Lower strut of a cable puller's boom, 600 a year. Zero is its lower end. It stands in a socket 137 mm deep, where an M10 set screw at 124 mm must engage it so that it can neither turn nor lift out. Its upper end seats at 914 mm in a second socket, 130 mm deep. Both sockets are bored to 90.2 mm.

In the upper socket a sprung pin, 10 mm in diameter, enters the strut 104 mm below its top. The socket must be able to turn on the strut and latch every 45°.

A rope runs parallel to the strut, 74 mm from its axis, with 28.9 kN in it. The strut carries the same force in compression along the rope's line. It is dragged around building sites, and cost matters.

The offset matters more than the thrust: 28.9 kN x 74 mm is 2.14 kNm. A tube of 88.9 mm with a 5.5 mm wall has a section modulus of 28,300 mm³ and an area of 1,441 mm². Bending gives 76 MPa and thrust 20 MPa.

This is the size of 3 inch rigid conduit, so stock mild steel pipe does the job cheaply. It slides into the sockets with 1.3 mm of play, which leaves room for paint.

The sprung pin gets eight 11 mm holes around the tube at 810 mm, one every 45°. They remove a third of the wall there, and the stress rises to about 145 MPa, still well below the yield of 235 MPa. A 12 mm hole at 124 mm lets the tip of the set screw stand inside the wall.

The tube is sawn square, because its ends take the thrust, then drilled and powder coated.

CAD program (FreeCAD, mm):

```python
"""Back tube."""

import FreeCAD as App
import Part
from FreeCAD import Vector

SET_SCREW_Z = 124
TUBE_D = 88.9
TUBE_WALL = 5.5
BACK_TUBE_L = 914
PLUNGER_Z = 104
PLUNGER_HOLE = 11
TUBE_INDEX = 8  # holes round a tube for each plunger


def cross_hole(d, z, length=120):
    return Part.makeCylinder(d / 2, length, Vector(0, -length / 2, z), Vector(0, 1, 0))


def index_holes(body, z):
    pin = Part.makeCylinder(
        PLUNGER_HOLE / 2,
        4 * TUBE_WALL,
        Vector(TUBE_D / 2 - 2 * TUBE_WALL, 0, z),
        Vector(1, 0, 0),
    )
    for i in range(TUBE_INDEX):
        body = body.cut(pin.rotated(Vector(0, 0, 0), Vector(0, 0, 1), i * 360 / TUBE_INDEX))
    return body


def make_tube(d, wall, length):
    return Part.makeCylinder(d / 2, length).cut(Part.makeCylinder(d / 2 - wall, length))


result = make_tube(TUBE_D, TUBE_WALL, BACK_TUBE_L).cut(cross_hole(12, SET_SCREW_Z))
result = index_holes(result, BACK_TUBE_L - PLUNGER_Z)
Part.show(result)
```
